A slit-tube rodless air cylinder takes both its air lines at one end. This piece closes that end and anchors the cylinder to a beam's end plate, 18 mm from the tube's end face. Positions are (u, v) from the bore axis, u away from the slit: bore 25 mm; a 4 mm passage to the far chamber in the tube wall at (0, 16.5); M4 threads in the tube at (−13, ±16) and (11, ±16); two M4 screws from the end plate at (11.5, ±6); G1/8 lines at (0, −6) and (0, 14), whose fittings each carry a 1.5 mm ring on a neck 8.2 mm wide and 2 mm long. An 8 mm seal belt, which completes the bore, and a 10 mm steel strip end here, on a seat 12.6 mm from the axis. A 3 mm pin and a clamp with two M3 screws, 18 mm apart, hold them; the clamp lies 18 mm from the axis. Air is 0.5 MPa, proof pressure 1.05 MPa and thrust 245 N. We need 300 a year.

The cover has to seal two air ways and carry the thrust, in 18 mm. I mill it from 6061 aluminium, with the tube's own outline of 35.5 × 42 mm.

A spigot of 24.9 mm enters the bore by 6 mm and carries an O-ring, which also seals across the belt. The lower port meets a 4 mm drilling from the spigot's face and feeds the near chamber. The upper port meets a 3 mm drilling at the passage, where a recess 7 mm wide and 1.2 mm deep squeezes a 1.5 mm ring by a fifth. Each port has a 2 mm deep seat for a ring under its fitting.

Four counterbored M4 screws hold the cover to the tube. At proof pressure they share 1.05 × 491 = 515 N, 129 N each. The two anchor threads are 8.5 mm deep. A groove 10.4 mm wide runs across the slit side down to the belt's seat, with the pin's hole in its middle.

The model, in OpenSCAD:

```openscad
// Port cover.

$fn = 96;
eps = 0.01;

PIPE = 9.728;  // G1/8, ISO 228
PIPE_PITCH = 0.907;
M3_PITCH = 0.5;
M4_PITCH = 0.7;
M4_CLEAR = 4.5;
M4_HEAD_ROOM = 7.5;
LEAD_IN = 0.4;
REAM_STOCK = 0.2;
DRILL_POINT = 0.18;  // length of a 140 degree point, in diameters

// width of an O-ring's groove, by its cord
GROOVE_1_5 = 2;
GROOVE_2 = 2.65;

X_BORE = 25;
TUBE_FRONT = -18;
TUBE_BACK = 17.5;
TUBE_TOP = 21;
TUBE_CORNER_R = 2;
CAP_T = 18;
STRIP_ROOM = 10.4;
BELT_SEAT = -12.6;
PASSAGE_D = 4;
PASSAGE_Z = 16.5;
NEAR_PORT_Z = -6;
FAR_PORT_Z = 14;
TUBE_SCREWS = [[-13, -16], [-13, 16], [11, -16], [11, 16]];  // y, z
CYLINDER_SCREWS = [[11.5, -6], [11.5, 6]];
BAND_SCREW_Z = 9;
CAP_SPIGOT = 6;
CAP_RING_AT = 1.5;
CAP_RING_D = 22;
PASSAGE_RING_D = 7;
PASSAGE_RING_SINK = 1.2;
BAND_PIN_D = 3;
PIPE_RING_D = 10.6;

// The reamed hole that a pin of this size is pressed into.
function tight(d) = d - (d > 3 ? 0.03 : 0.02);

// What a hole takes away, from its mouth at the origin along +z;
// the profile is a list of [diameter, z].
module hole_shape(profile)
    rotate_extrude()
        polygon([
            [0, -eps],
            [profile[0][0] / 2, -eps],
            for (p = profile) [p[0] / 2, p[1]]
        ]);

module sunk(d, depth)
    hole_shape([[d, depth], [0, depth]]);

module drilled(d, depth)
    hole_shape([[d, depth], [0, depth + DRILL_POINT * d]]);

module bored(d, depth)
    hole_shape([[d + 2 * LEAD_IN, 0], [d, LEAD_IN], [d, depth], [0, depth]]);

module tapped(d, depth, pitch) {
    core = round((d - pitch + 0.01) * 10) / 10;
    deep = depth + 3 * pitch;
    hole_shape([[d, depth], [core, depth], [core, deep], [0, deep + DRILL_POINT * core]]);
}

module reamed(d, depth) {
    core = d - REAM_STOCK;
    deep = depth + 1;
    hole_shape([
        [d + 2 * LEAD_IN, 0], [d, LEAD_IN], [d, depth],
        [core, depth], [core, deep], [0, deep + DRILL_POINT * core]
    ]);
}

module counterbored(clear, head_room, sink, depth) {
    sunk(head_room, sink);
    sunk(clear, depth + eps);
}

// Directions of the holes
module right(spot) translate(spot) rotate([0, 90, 0]) children();
module left(spot) translate(spot) rotate([0, -90, 0]) children();
module back(spot) translate(spot) rotate([-90, 0, 0]) children();

module body()
    translate([-CAP_T, 0, 0])
        rotate([90, 0, 90])
            linear_extrude(CAP_T)
                difference() {
                    offset(r = TUBE_CORNER_R)
                        offset(delta = -TUBE_CORNER_R)
                            translate([TUBE_FRONT, -TUBE_TOP])
                                square([TUBE_BACK - TUBE_FRONT, 2 * TUBE_TOP]);
                    translate([TUBE_FRONT - eps, -STRIP_ROOM / 2])
                        square([BELT_SEAT - TUBE_FRONT + eps, STRIP_ROOM]);
                }

module spigot() {
    r = (X_BORE - 0.1) / 2;
    ring_r = CAP_RING_D / 2;
    ring_end = CAP_RING_AT + GROOVE_2;
    rotate([0, 90, 0])
        rotate_extrude()
            polygon([
                [0, -eps], [r, -eps], [r, CAP_RING_AT],
                [ring_r, CAP_RING_AT], [ring_r, ring_end],
                [r, ring_end], [r, CAP_SPIGOT], [0, CAP_SPIGOT]
            ]);
}

module port_cover_holes() {
    for (p = TUBE_SCREWS)
        right([-CAP_T, p[0], p[1]]) counterbored(M4_CLEAR, M4_HEAD_ROOM, 4.5, CAP_T);
    for (p = CYLINDER_SCREWS)
        right([-CAP_T, p[0], p[1]]) tapped(4, 8.5, M4_PITCH);

    back([-CAP_T / 2, BELT_SEAT, 0]) reamed(tight(BAND_PIN_D), 4);
    for (z = [-BAND_SCREW_Z, BAND_SCREW_Z])
        back([-CAP_T / 2, TUBE_FRONT, z]) tapped(3, 7, M3_PITCH);

    for (z = [NEAR_PORT_Z, FAR_PORT_Z])
        right([-CAP_T, 0, z]) {
            bored(PIPE_RING_D, GROOVE_1_5);
            tapped(PIPE, 9, PIPE_PITCH);
        }

    left([0, 0, PASSAGE_Z]) {
        sunk(PASSAGE_RING_D, PASSAGE_RING_SINK);
        drilled(3, 9);
    }
    left([CAP_SPIGOT, 0, NEAR_PORT_Z]) drilled(PASSAGE_D, 14);
}

difference() {
    union() {
        body();
        spigot();
    }
    port_cover_holes();
}
```
